Steel wire of 3 to 10 mm runs round guide pulleys and must not jump out when it goes slack. This part lies on top of a pulley and also holds a loose guide pin beside the rim. Taking the pulley's axis as datum, the pulley is Ø84, and its fixed Ø28 sleeve stands 5 mm above the rim and is clamped by an M12 screw. The Ø12 pin drops in 55 mm from the axis, through this plate and a 12.5 mm hole in the pulley's mount 40 mm below, and hangs by its bent top; an operator draws it out to lay in new wire. The load is the pin's weight and an occasional knock from slack wire. Six pulleys per machine and 40 machines a year make 240.

Slack wire can climb over the rim or spring away sideways, so the plate must cover the pulley and also steady the pin. I draw a Ø84 disc, the same size as the pulley, with a tapering tongue that ends in a 14 mm radius round the pin.

The M12 screw gets a 13.5 mm hole and clamps the plate on the fixed sleeve, 5 mm clear of the turning rim. The pin's hole is 12.5 mm: loose enough to draw the pin by hand, close enough, together with the mount's hole, to keep it upright.

I put the pin's hole 50 mm from the axis, not at the brief's 55 mm. At 55 mm the pin stands 55 − 6 − 42 = 7 mm off the rim, so slack wire of less than 5 mm can pass the rim and slip into the 5 mm gap under the plate. At 50 mm the gap at the rim is 50 − 6 − 42 = 2 mm, or 2.25 mm with the pin's play in its hole: too little for 3 mm wire. The pin must still drop through both holes, so I ask the designer of the pulleys' mounts to move theirs from 55 to 50 mm too.

With so little load, 3 mm S235 is sufficient. The outline and both holes come from one laser cut, with no bending. The plates are tumbled, because hands reach past their edges whenever wire is threaded. Zinc plating follows, since a sliding pin would soon scrape paint off.

The part in CadQuery (millimetres):

```python
"""Keeper plate. With the guide pin it shuts the wire in the pulley's groove."""

import math
import cadquery as cq

CLEARANCE = {3: 3.4, 4: 4.5, 5: 5.5, 6: 6.6, 8: 9, 10: 11, 12: 13.5, 16: 17.5}
PULLEY_R, KEEPER_T, GUIDE_PIN_R, GUIDE_PIN_HOLE = 42, 3, 50, 12.5  # a pin drops in 2 mm outside each pulley's rim, through the keeper plate on top


def ring(radius, angles, centre=(0, 0)):
    return [(centre[0] + radius * math.cos(math.radians(a)), centre[1] + radius * math.sin(math.radians(a))) for a in angles]


def keeper_outline(radius, end=14):
    slope, tip = math.degrees(math.acos((radius - end) / GUIDE_PIN_R)), (GUIDE_PIN_R, 0)
    rim_top, rim_bottom = ring(radius, (slope, -slope))
    end_bottom, end_top = ring(end, (-slope, slope), tip)
    return (
        cq.Workplane("XY")
        .moveTo(*rim_top)
        .threePointArc((-radius, 0), rim_bottom)
        .lineTo(*end_bottom)
        .threePointArc((GUIDE_PIN_R + end, 0), end_top)
        .close()
    )


plate = (
    keeper_outline(PULLEY_R)
    .extrude(KEEPER_T)
    .faces(">Z")
    .workplane(origin=(0, 0, KEEPER_T))
    .hole(CLEARANCE[12])
    .faces(">Z")
    .workplane(origin=(GUIDE_PIN_R, 0, KEEPER_T))
    .hole(GUIDE_PIN_HOLE)
)

result = plate
```
